The tail of a plastic tractor hood has to be bolted down to the frame. The hood ends in a flat upright ASA panel, and this part ties the panel's foot to two steel tabs.

- Datum: x rearward, y from the middle, z up from the hood's belt line.
- The panel is 6 mm thick, its outer face at x = 441, its lower edge at z = −72. It is more than 940 mm wide there.
- The tabs are 70 mm square, centred at x = 400, y = ±435, with their tops at z = −82. M6 bolts come up through them at x = 380, y = ±417.
- Load: about 250 N in all, a third of a 25 kg hood with a factor of three for bumps.
- Outdoors, in sun and spray.
- 50 a year.

Ten millimetres separate the panel's edge from the tabs, so a flat 10 mm strip fills the space exactly. ASA is chosen to match the panel: solvent cement then works, and both grow alike in the sun.

The strip is 936 mm long, to reach both tabs, and 79 wide. Its rear edge is flush with the panel's outer face, and its front edge passes the tabs by 3 mm, so each tab bears over its full depth. The panel's 6 mm edge gives a joint of 936 × 6 = 5,600 mm². At 250 N that is under 0.1 MPa in direct pull. But the bolts stand 58 mm ahead of the panel, so a hood that lifts also bends the joint, by up to 250 × 58 = 14,500 N·mm. That is 2.6 MPa if the whole length shares it, and 17 MPa if only 70 mm at each tab does. A fillet of cement inside helps against peeling, but is not enough to trust with that. A 10 × 10 mm bar of ASA, 900 long, must be cemented into the inside corner, to both strip and panel: the joint is then 16 mm deep, and the 17 MPa falls to 2.4.

The strip is routed from 10 mm sheet, which needs no mould or die. It must not be laser cut: ASA this thick melts and chars, and its fumes contain hydrogen cyanide. The two 8 mm holes take brass M6 inserts, because screws straight into plastic would not last. The corners are rounded to 3 mm, and it is painted with the shell.

The model, in build123d:

```python
"""Tail flange. x and y are as in the brief; z = 0 is the strip's underside, 82 below the belt line."""

from build123d import *

LEFT, RIGHT = SIDES = (-1, 1)
BASE = (Align.CENTER, Align.CENTER, Align.MIN)
WALL = 6
BOND = 0.15
TAIL_X = 435
TAIL_FOOT, FLANGE_T, FLANGE_INSERT = -72, 10, (8, 9.5)
TAIL_FLANGE = (362, 468)  # its front edge and its half width
TAB_HOLE = (-20, -18)
TABS = [(-2268, 259, 0, 1), (-1710, 314, 0, -1), (-1390, 456, 0, 1), (-838, 484, 0, 1), (400, 435, TAIL_FOOT, 1)]  # all the shell's tabs, of which the last is this strip's: x, y, height of the shell's edge, and 1 for a bolt inboard of the tab's middle or -1 for outboard


def outline(points, plane=Plane.XY, radius=0):
    """A closed outline; a third figure at a corner, or else radius, rounds it."""
    with BuildSketch(plane) as sketch:
        corners = [p[:2] for p in points]
        turn = sum(a[0] * b[1] - a[1] * b[0] for a, b in zip(corners, corners[1:] + corners[:1]))
        Polygon(*(corners if turn > 0 else corners[::-1]), align=None)
        for p in points:
            if r := p[2] if len(p) > 2 else radius:
                fillet(sketch.vertices().sort_by_distance((*p[:2], 0))[0], r)
    return sketch.sketch


def disc(d, start, end, plane=Plane.XY, at=((0, 0),), mode=Mode.ADD):
    """Cylinders between two levels along a plane's normal."""
    with Locations([plane.location * Pos(*p, min(start, end)) for p in at]):
        Cylinder(d / 2, abs(end - start), align=BASE, mode=mode)


def drill(d, at=((0, 0),), start=-2500, end=2500, plane=Plane.XY):
    disc(d, start, end, plane, at, Mode.SUBTRACT)


def rounded(x, y, r, plane=Plane.XY):
    return outline([(x[0], y[0]), (x[1], y[0]), (x[1], y[1]), (x[0], y[1])], plane, r)


def tab_holes():
    """On the flanges' undersides."""
    return [(x + TAB_HOLE[0], y + way * TAB_HOLE[1], z - BOND - FLANGE_T) for x, y, z, way in TABS]


(front, half), (x, y, _) = TAIL_FLANGE, tab_holes()[-1]
with BuildPart() as piece:
    extrude(rounded((front, TAIL_X + BOND + WALL), (-half, half), 3), FLANGE_T)
    drill(FLANGE_INSERT[0], [(x, side * y) for side in SIDES])

result = piece.part
```
